- Turns a wafer chuck and brings vacuum to it. 200 a year; damp air.
- Datum: reducer's face z = 0, up.
- Reducer shaft: 12 mm, to z 22, flat 5 from the axis. A tool reaches it from −x at z 6.5.
- Housing bore: 30 to z 11, then 48.
- Bearings 30 × 55 × 13 at z 20 to 33 and 55 to 68; M30 × 1.5 lock nut, z 12 to 20.
- Between them a fixed sleeve feeds vacuum at z 44, between O-rings for a 30 mm shaft.
- Cap: bore 38, z 69 to 74.
- Chuck support: underside z 86, socket 20 × 3.5, central vacuum hole, four M5 screws on a 45 circle reaching 8 down.
- Inductive home sensor: tip 13.6 from the axis, −y side, z 6.5.
- Torque: 10 N at 75 mm, 0.75 N m; the motor is rated at 5 and peaks at 11.

One piece from reducer to chuck avoids a joint that could run out. It is turned from 303 bar, which stands the damp; the 30 mm bearing seat is ground together with its shoulder at z 68, and the O-rings run on the same surface. They go on from below, and in their sleeve they reach 0.3 mm inside the seat's surface, so a square edge at the seat's foot, z 21.5, or a sharp mouth on the vacuum's cross hole could cut them. The edge therefore has a 0.5 mm chamfer, which leaves the lower bearing 11 of its 13 mm, and the hole's mouth a 0.5 mm radius, both polished. The M30 thread could cut them too: it is filled with hard wax, flush with its crests, while the rings pass, and cleaned before the lower bearing goes on. Tape won't do, as the sleeve clears the crests by only 0.05 mm a side.

Below, a 12 mm bore 23 mm deep takes the reducer's shaft, with a cross thread for an M4 set screw on the flat. That screw is the weak point: a jam at the motor's peak of 11 N m could make it slip, so its grip is to be tested.

Vacuum enters by a 4 mm cross hole at z 44 and rises in a 5 mm bore. Solid metal, 16 mm long, parts it from the reducer's bore.

A 37 mm neck runs in the cap with 0.5 mm clearance. The 56 mm flange above has four M5 threads and a 19.98 mm spigot that centres the chuck. A 6 mm blind spot marks home for the sensor.

CAD program (build123d, mm):

```python
"""Theta shaft. Vacuum enters by the cross hole, and rises through the bore. Here z = 0 lies 70 below the reducer's face."""

from math import cos, radians, sin
from build123d import *

X, Y, Z = Vector(1, 0, 0), Vector(0, 1, 0), Vector(0, 0, 1)
ADD, CUT = Mode.ADD, Mode.SUBTRACT
theta_bearing = (30, 55, 13)
post_h = 138
web_h = 70
output_d = 12
vacuum_h = 114
grub_h = 76.5
home_spot = (6, 3)
theta_foot, theta_thread, vacuum_d, spigot_d, spigot_h = web_h + 2, (82, 89), 5, 20, 3
support_h = 156
ring_edge = 0.5  # the chamfer on the seat's foot and the radius on the cross hole's mouth, which the O-rings pass; both are polished


def ring(circle, count, z=0, start=0):
    """Points on a bolt circle about the z axis."""
    turns = [radians(start + 360 * k / count) for k in range(count)]
    return [(circle / 2 * cos(a), circle / 2 * sin(a), z) for a in turns]


class C(float):
    """A chamfer of 45 degrees, where a sketch's corner would name its radius."""


def outline(points):
    """A sketch through corners (u, v); (u, v, radius) is rounded, and (u, v, C(size)) chamfered."""
    with BuildSketch() as sketch:
        Polygon(*[p[:2] for p in points], align=None)
        for bevelled, amount in sorted({(isinstance(p[2], C), p[2]) for p in points if len(p) > 2}):
            corners = [Vector(*p[:2]) for p in points if p[2:] == (amount,) and isinstance(p[2], C) == bevelled]
            (chamfer if bevelled else fillet)([v for v in sketch.vertices() if Vector(v) in corners], amount)
    return sketch.sketch


def turned(profile, mode=ADD):
    """Revolves corners (r, z) about the z axis. The seam lies toward y, clear of the cross hole's mouth."""
    revolve(Plane.YZ * outline(profile), Axis.Z, mode=mode)


def rod(starts, way, d, length, mode=ADD):
    """A cylinder from one point, or from each of a list."""
    with Locations(*[Plane(p, z_dir=way).location for p in (starts if isinstance(starts, list) else [starts])]):
        Cylinder(d / 2, length, align=(Align.CENTER, Align.CENTER, Align.MIN), mode=mode)


def bore(starts, way, d, depth):
    rod(starts, way, d, depth, CUT)


def drilled(starts, way, d, depth):
    """A hole that ends in the drill's point."""
    bore(starts, way, d, depth)
    with Locations(*[Plane(Vector(p) + way * depth, z_dir=way).location for p in (starts if isinstance(starts, list) else [starts])]):
        Cone(d / 2, 0, 0.3 * d, align=(Align.CENTER, Align.CENTER, Align.MIN), mode=CUT)


PITCH = {3: 0.5, 4: 0.7, 5: 0.8, 6: 1, 8: 1.25, 10: 1.5, 12: 1.75, 16: 2}
CLEARANCE = {3: 3.4, 4: 4.5, 5: 5.5, 6: 6.6, 8: 9, 10: 11}
COUNTERBORE = {3: 6.5, 4: 8, 5: 10, 6: 11, 8: 15}


def tapped(mouths, way, d, depth, pitch=None):
    """A thread that deep, in a core hole two pitches deeper."""
    pitch = pitch or PITCH[d]
    bore(mouths, way, d, depth)
    bore(mouths, way, d - pitch, depth + 2 * pitch)


class Holes:
    """A pattern of screws: the seats of their heads, the way they point, and the thickness that they clamp."""

    def __init__(self, d, length, grip, way, seats):
        self.d, self.length, self.grip, self.way, self.seats = d, length, grip, way, seats

    def at(self, frame):
        plane = Plane(frame)
        way = plane.from_local_coords(self.way) - plane.origin
        return Holes(self.d, self.length, self.grip, way, [plane.from_local_coords(Vector(p)) for p in self.seats])

    def only(self, *picks):
        return Holes(self.d, self.length, self.grip, self.way, [self.seats[k] for k in picks])

    def clear(self, sunk=0):
        """Clearance holes, with a counterbore that deep."""
        bore(list(self.seats), self.way, CLEARANCE[self.d], self.grip)
        if sunk:
            bore(list(self.seats), -self.way, COUNTERBORE[self.d], sunk)

    @property
    def mouths(self):
        return [Vector(p) + self.way * self.grip for p in self.seats]

    @property
    def thread_depth(self):
        """Two pitches past the screw's tip."""
        return self.length - self.grip + 2 * PITCH[self.d]

    def tap(self):
        tapped(self.mouths, self.way, self.d, self.thread_depth)

    def threads(self):
        """The same, as a bought unit lists them."""
        return [thread(False, self.d, PITCH[self.d], mouth, mouth + self.way * self.thread_depth) for mouth in self.mouths]


def thread(male, d, pitch, start, end):
    return {"male": male, "d": d, "pitch": pitch, "from": list(Vector(start)), "to": list(Vector(end))}


support_holes = Holes(5, 16, 8, -Z, ring(45, 4, support_h + 8, 45))

with BuildPart() as part:
    r, (start, end), tip = theta_bearing[0] / 2, theta_thread, support_h + spigot_h
    stem = [(output_d / 2, theta_foot, C(0.5)), (13, theta_foot, C(0.5)), (13, start), (r, start, C(1)), (r, end), (13.8, end), (13.8, end + 2.5), (r, end + 2.5, C(ring_edge)), (r, post_h)]
    crown = [(18.5, post_h), (18.5, support_h - 8), (28, support_h - 8, C(0.5)), (28, support_h, C(0.5)), (spigot_d / 2 - 0.01, support_h), (spigot_d / 2 - 0.01, tip, C(0.5)), (0, tip)]
    turned([(0, theta_foot + 23), (output_d / 2, theta_foot + 23), *stem, *crown])
    bore((0, 0, tip), -Z, vacuum_d, tip + 3 - vacuum_h)
    bore((0, 0, vacuum_h), X, 4, r + 1)
    fillet([edge for edge in part.edges() if (edge.center() - Vector(r, 0, vacuum_h)).length < 2.5], ring_edge)  # the hole's mouth
    bore((0, 0, grub_h), -X, 4, r)
    drilled((0, -13, grub_h), Y, *home_spot)
    support_holes.tap()

result = part.part
```
